To keep a valve's carriage from running askew between its two stainless rails, a pad is needed near each of its corners, 2,400 a year in all. Each pad sits in a 5 mm blind hole, 11 mm deep with a vent at 10 mm, in the carriage's edge; the rail's web, on which it may slide, stands 10 mm from that edge, at the back of a track 13.2 mm high. The crank pushes the carriage off centre, so a jam at 7 bar can load one pad with 830 N (3.6 kN x 61 mm over the 264 mm between pads), and the pads run without grease at 1e-7 mbar, are baked at 150 °C and must not fall out even if heat loosens them.

Running dry on stainless steel in vacuum rules out a metal pad of the same kind, which could seize. PEEK slides without grease, gives off little gas and withstands 150 °C.

The pad is a turned peg with a head. The head is 9.5 mm long and so stops 0.5 mm from the web: the carriage runs free, and a pad touches only when it drifts or twists. At 9 mm across, the head stays 2.1 mm clear of the track above and below. Its rim is bevelled to leave a flat of 7 mm, on which the jam load gives 830/38.5 = 22 MPa. Whether the pad bears that while hot is to be tested.

The peg is 5.08 mm thick, 0.08 mm over its hole. Baking may ease this fit, but the pad cannot leave: the web stops it after 1 mm at most, with the carriage pushed to the far side, and the peg is 8 mm long.

CAD program (build123d, mm):

```python
"""Glide pad. The rail keeps it in its hole if baking eases the fit."""

from build123d import *

WIDTH = 268
RIM_WEB = 4
GUIDE_W = 240
PEG_L = 8
PAD_GAP = 0.5


def turned(*points):
    """A profile of (radius, z), revolved about z."""
    with BuildPart(mode=Mode.PRIVATE) as part:
        with BuildSketch(Plane.XZ):
            with BuildLine():
                Polyline(*points, close=True)
            make_face()
        revolve()
    return part.part


top = WIDTH / 2 - RIM_WEB - GUIDE_W / 2 - PAD_GAP

result = turned((0, -PEG_L), (2.2, -PEG_L), (2.54, 0.8 - PEG_L), (2.54, 0), (4.5, 0), (4.5, top - 1), (3.5, top), (0, top))
```
